This piece ties a ball socket to the curved belt of a worn arm support. The datum is the ball's centre projected on to the piece's outer face, 29 mm behind the ball. The socket's flat back reaches from 24 mm below the datum to 26 mm above; it is 34 mm wide below and 42 mm wide at the top. Two M4 screws hold it, 14 mm to either side and 18 mm above, and run on into 7.1 mm spacers that seat against the inner face. The 38 mm belt strap behind is flat for 44 mm, then curves away on both sides at a radius of 64.5 mm. It reaches from 15.5 mm below the datum to 22.5 mm above. The ball carries up to 60 N, mostly downward, and about 10 N m if the strut is forced against its stop. It is worn outdoors, and 1,000 are needed a year.

A flat-backed socket has to sit on a curved strap. I cut the plate from 1.5 mm 5052 sheet, which rolls without cracking, and anodise it against sweat. The middle 44 mm stays flat for the socket, and 26 mm on each side is rolled to the strap's 64.5 mm radius.

The plate is 100 mm wide, so it reaches 29 mm past the socket's flange on each side and spreads the load along the webbing. Its lower edge lies 1 mm below the socket's foot, which therefore bears fully on it.

In work the load tips the socket with 60 N × 29 mm = 1.7 N m. Over the 42 mm from foot to screws that is 41 N, shared by two screws in 4.5 mm holes. At 10 N m it is about 240 N.

The model, in CadQuery:

```python
"""Hip plate. The origin lies in the middle of the sheet, 0.75 mm behind the datum on its outer face; -y points outward to the socket, z up."""

from math import ceil, cos, sin
import cadquery as cq

HIP_R = 60
HIP_FLAT = 44
WING_T = 3
WEB_T = 1.5
PLATE_T, PLATE_HALF = 1.5, 50
SOCKET_FOOT = -24
FLANGE_W, FLANGE_TOP, SOCKET_SCREW_Y, SOCKET_SCREW_Z = 42, 26, 14, 18

PLATE_OUT = WING_T + WEB_T + PLATE_T

RADIUS, TIP = HIP_R + PLATE_OUT - PLATE_T / 2, 2
FLAT_END, WING_END = HIP_FLAT / 2, PLATE_HALF - TIP


def place(s, y):
    """The point seen from above, s along the sheet's middle line from its middle and y inward of it."""
    along = abs(s)
    bend = (min(max(along, FLAT_END), WING_END) - FLAT_END) / RADIUS
    tip = max(along - WING_END, 0)
    px = min(along, FLAT_END) + (RADIUS - y) * sin(bend) + tip * cos(bend)
    py = RADIUS - (RADIUS - y) * cos(bend) + tip * sin(bend)
    return (px if s >= 0 else -px), py


def bent(blank, t):
    """A flat blank, t thick, bent along the middle line; its x counts from the middle."""
    end, mid = PLATE_HALF + 1, (FLAT_END + WING_END) / 2
    box = blank.val().BoundingBox()
    band = (
        cq.Workplane("XY", origin=(0, 0, box.ymin - 1))
        .moveTo(*place(-end, -t / 2))
        .lineTo(*place(-WING_END, -t / 2))
        .threePointArc(place(-mid, -t / 2), place(-FLAT_END, -t / 2))
        .lineTo(*place(FLAT_END, -t / 2))
        .threePointArc(place(mid, -t / 2), place(WING_END, -t / 2))
        .lineTo(*place(end, -t / 2))
        .lineTo(*place(end, t / 2))
        .lineTo(*place(WING_END, t / 2))
        .threePointArc(place(mid, t / 2), place(FLAT_END, t / 2))
        .lineTo(*place(-FLAT_END, t / 2))
        .threePointArc(place(-mid, t / 2), place(-WING_END, t / 2))
        .lineTo(*place(-end, t / 2))
        .close()
        .extrude(box.ylen + 2)
    )
    solid = band.val()
    for wire in blank.faces("<Z").wires().vals():
        blades = []
        for edge in wire.Edges():
            count = ceil(edge.Length() / 4 - 1e-6) + 3
            flat = [edge.positionAt(k / count) for k in range(count + 1)]
            rails = [
                cq.Edge.makeSpline(
                    [cq.Vector(*place(p.x, y), p.y) for p in flat],
                    parameters=[float(k) for k in range(count + 1)],
                )
                for y in (-t, t)
            ]
            blades.append(cq.Face.makeRuledSurface(*rails))
        knife = cq.Shell.makeShell(blades)
        solid = max(solid.split(knife).Solids(), key=lambda s: s.Volume())
    return cq.Workplane(obj=solid)


def hip_plate_blank():
    foot, side = SOCKET_FOOT - 1, FLANGE_W / 2
    blank = (
        cq.Workplane("XY")
        .moveTo(-18, foot)
        .lineTo(18, foot)
        .lineTo(PLATE_HALF, -10)
        .lineTo(PLATE_HALF, 21)
        .lineTo(side + 2, 21)
        .tangentArcPoint((-2, 2))
        .tangentArcPoint((-3, 3))
        .lineTo(3 - side, FLANGE_TOP)
        .tangentArcPoint((-3, -3))
        .tangentArcPoint((-2, -2))
        .lineTo(-PLATE_HALF, 21)
        .lineTo(-PLATE_HALF, -10)
        .close()
        .pushPoints([(-SOCKET_SCREW_Y, SOCKET_SCREW_Z), (SOCKET_SCREW_Y, SOCKET_SCREW_Z)])
        .circle(2.25)
        .extrude(1)
    )
    for x, y, radius in [(18, foot, 6), (PLATE_HALF, -10, 4), (PLATE_HALF, 21, 3)]:
        for corner in (x, -x):
            blank = blank.edges(cq.selectors.NearestToPointSelector((corner, y, 0.5))).fillet(radius)
    return blank


result = bent(hip_plate_blank(), PLATE_T)
```
